Front cover for a robot's wrist camera, 1,000 a year. Four white LEDs light the work from round the lens. Seen directly they would leave hard glints on chromed parts, so your part must soften them without veiling the camera.

It lies on the flat end of the pod. Datum: the lens axis, with x toward the tool. That end runs from x = −19 to 27.4 and y = ±33, corners rounded to 11. The two corners on the tool side are cut away beyond x = 16 and |y| = 21, with the inner corner of each cut rounded to 6.

- Lens window: glass, Ø20 × 1, on the axis, glued to the pod's end.
- A second window: Ø7 × 1, at x = −9, y = 24.
- LED openings: Ø8 at x = ±9, y = ±14.
- Two screws at x = 0, y = ±23 hold the pod together; they should be hidden, yet reachable for service.

Splashes and light knocks, 0 to 50 °C.

Opal acrylic scatters the LEDs' light over a patch much larger than the chips, which takes the hard edge off reflections in chrome. The part is flat, so it is laser-cut from 2 mm sheet; that leaves clean edges and needs no tool at 1,000 a year.

The outline follows the pod's end, with both tool-side corners cut away. It covers the two screws, and held by double-sided tape it peels off to reach them.

The lens hole is Ø20.2, so the camera looks through glass alone. Its edge lies 10.1 from the axis and the LED openings begin at 12.6, so all four lamps shine through solid opal. The second hole is Ø7.2.

Opal also carries light sideways, and only 2.5 mm of it parts the LED openings from the lens hole. Left bare, the hole's wall would glow round the glass and throw stray light into the lens, which veils the camera. After cutting, and before the part is taped to the pod, that wall therefore gets a coat of matt black over its full 2 mm, in water-based paint, as solvents can craze laser-cut acrylic. The coat is at most 0.05 thick, which leaves Ø20.1 for the Ø20 glass.

Both windows are 1 thick and sit on the pod itself. The 2 mm sheet therefore stands 1 mm above the glass and takes the scratches when the pod is set down or brushes a part.

CAD program (build123d, mm):

```python
"""Pod face. The white diffuser in front of the lamps.

The lens axis stands at x = -75, y = 0. The face at z = 0 is the outside; that at z = 2 lies on the pod.
"""

from build123d import *

CAMERA_X, POD_SEAM, POD_FACE, POD_WALL, LENS_WINDOW, EYE, EYE_D = -75, -94, -163, 2, 20, (-84, 24), 7
POD_DOME = [(POD_SEAM, -99, -46.5, 76, 17), (-80, -98.7, -46.8, 75.4, 17), (-67, -97.7, -47.5, 74, 17), (-58.5, -94.5, -50, 68, 16), (-53.5, -89, -55, 57, 13), (-51.5, -82, -62, 42, 8)]
POD_NOSE = [POD_DOME[0], (-128, -97.5, -47, 72.5, 15), (POD_FACE, -94, -47.6, 66, 11)]
KEEL_X = -59
KEEL_WIDTH = 42
TOP = (Align.CENTER, Align.CENTER, Align.MAX)


def level(points, z, turn=Rot()):
    return [Pos(x, y, z) * turn for x, y in points]


def holes(places, d, depth):
    """Flat-bottomed holes that go in against each place's z."""
    with Locations(*places):
        Cylinder(d / 2, depth, align=TOP, mode=Mode.SUBTRACT)


_, x0, x1, width, corner = POD_NOSE[-1]
with BuildPart() as part:
    with BuildSketch():
        with Locations(((x0 + x1) / 2, 0)):
            RectangleRounded(x1 - x0, width, corner)
        with Locations(*[(KEEL_X + 15, side * (KEEL_WIDTH / 2 + 15)) for side in (-1, 1)]):
            RectangleRounded(30, 30, 6, mode=Mode.SUBTRACT)
    extrude(amount=POD_WALL)
    holes(level([(CAMERA_X, 0)], POD_WALL), LENS_WINDOW + 0.2, POD_WALL)  # its wall is painted matt black, to keep the lamps' light out of the lens
    holes(level([EYE], POD_WALL), EYE_D + 0.2, POD_WALL)

result = part.part
```
